When an actuator reaches full stroke, its motor keeps pushing for up to 0.2 s before the controller notices the current. Please design the cushion that the nut runs into at 6 mm/s, building up to 2,500 N.

It sits in a tube of 29 mm bore, round a 22 mm rod that slides through it. Datum: the front ends of two ribs in the tube, 4 mm wide and 1.5 mm high, which keep it from following the nut back. The nut's face arrives at the datum. It is 28 mm across, cut by two grooves that widen to about 6 mm at the face. In front, a cap with a flat ring face, 23 to 28 mm across, backs the cushion; the cap will be cut to suit, up to 15 mm from the datum. It lives in grease, and 10,000 are needed a year.

In 0.2 s the nut travels 1.2 mm, so the cushion must give about a millimetre and come back. Rubber soft enough to be comfortable would squeeze into the gaps at this load, so I choose a hard TPU of 55 Shore D, moulded as a plain ring.

It is 28.7 mm outside and 22.6 mm inside, free of both tube and rod. The nut's grooved face touches about 180 mm² of it: 2,500 / 180 = 14 MPa. At 10 mm long I expect about 1 mm of give, to be tested. That displaces some 240 mm³, and the gaps round the ring hold more than 400 mm³, so it can bulge without locking solid or gripping the rod.

Both walls lean by 0.55° to leave the mould, with the full section at the nut's end.

The model, in CadQuery:

```python
"""End buffer. It lies between the ribs' ends and the cap's tail, and the nut's head meets it at full stroke."""

import math
import cadquery as cq

BUFFER_D, BUFFER_BORE, BUFFER_L = 28.7, 22.6, 10  # 55 Shore D: at 2500 N it bears 14 MPa and gives 1 mm


def tan(degrees):
    return math.tan(math.radians(degrees))


lean = BUFFER_L * tan(0.55)
buffer = (
    cq.Workplane("XZ")
    .polyline([
        (BUFFER_BORE / 2, 0),
        (BUFFER_D / 2, 0),
        (BUFFER_D / 2 - lean, BUFFER_L),
        (BUFFER_BORE / 2 + lean, BUFFER_L),
    ])
    .close()
    .revolve(360, (0, 0, 0), (0, 1, 0))
)

result = buffer
```
